- Raises a model boat off a moving table and lets boat and stand come off together.
- Datum: the table's upper face and centre.
- Table: 10 mm thick, with four clearance holes at 146 × 126 mm for M5 × 20 screws from below.
- Boat: flat keel, 164 mm wide over most of its length, level with the table and 26 mm above it. Its floor is 2.15 mm thick, with four M5 × 12 screws from inside over 1.2 mm washers, on the same 146 × 126 mm.
- Load: allow the platform's full 50 kg, with roll and pitch of 20 degrees each at once.
- Keep it light, as it is carried with the boat. It stays in view.
- One per machine, 30 a year, indoors.

Both sets of screws share one pattern, so each hole is drilled right through and tapped 11 mm deep from either side. The screws enter by 10 mm from below and 8.7 mm from above. In 26 mm of height they can't meet.

A solid block of 170 × 150 × 26 mm would weigh 1.8 kg. Only the rim does any work, so a window of 122 × 102 mm is milled out and 0.9 kg remains. The rim is 24 mm wide, with the screws on its middle line. Its 150 mm width stays under the keel.

Roll and pitch of 20 degrees each lean the table by 28 degrees, as cos 20 × cos 20 = cos 28. The full load then pushes sideways with 490 × sin 28 = 230 N, which is little for four M5 screws.

At this number a frame milled from 6061 plate needs no tool. Clear anodising keeps it clean in view.

CAD program (OpenSCAD, mm):

```openscad
// Boat stand.

$fn = 96;

eps = 0.01;

TAP_DRILL = 4.2;  // M5
STAND_L = 170;
STAND_W = 150;
STAND_H = 26;
STAND_RIM = 24;
STAND_R = 3;
STAND_BOLTS = [146, 126];

STAND_WINDOW = [STAND_L - 2 * STAND_RIM, STAND_W - 2 * STAND_RIM];
STAND_WINDOW_R = 12;
STAND_TAP = 11;

// The corners of a rectangle.
function grid(size) =
    [for (c = [[1, 1], [-1, 1], [-1, -1], [1, -1]]) [c.x * size.x / 2, c.y * size.y / 2]];

module rounded_rectangle(size, r) {
    offset(r = r)
        square([size.x - 2 * r, size.y - 2 * r], center = true);
}

module stand() {
    difference() {
        linear_extrude(height = STAND_H)
            difference() {
                rounded_rectangle([STAND_L, STAND_W], STAND_R);
                rounded_rectangle(STAND_WINDOW, STAND_WINDOW_R);
                for (p = grid(STAND_BOLTS))
                    translate(p)
                        circle(d = TAP_DRILL);
            }
        for (p = grid(STAND_BOLTS), z = [-eps, STAND_H - STAND_TAP])
            translate([p.x, p.y, z])
                cylinder(h = STAND_TAP + eps, d = 5);
    }
}

stand();
```
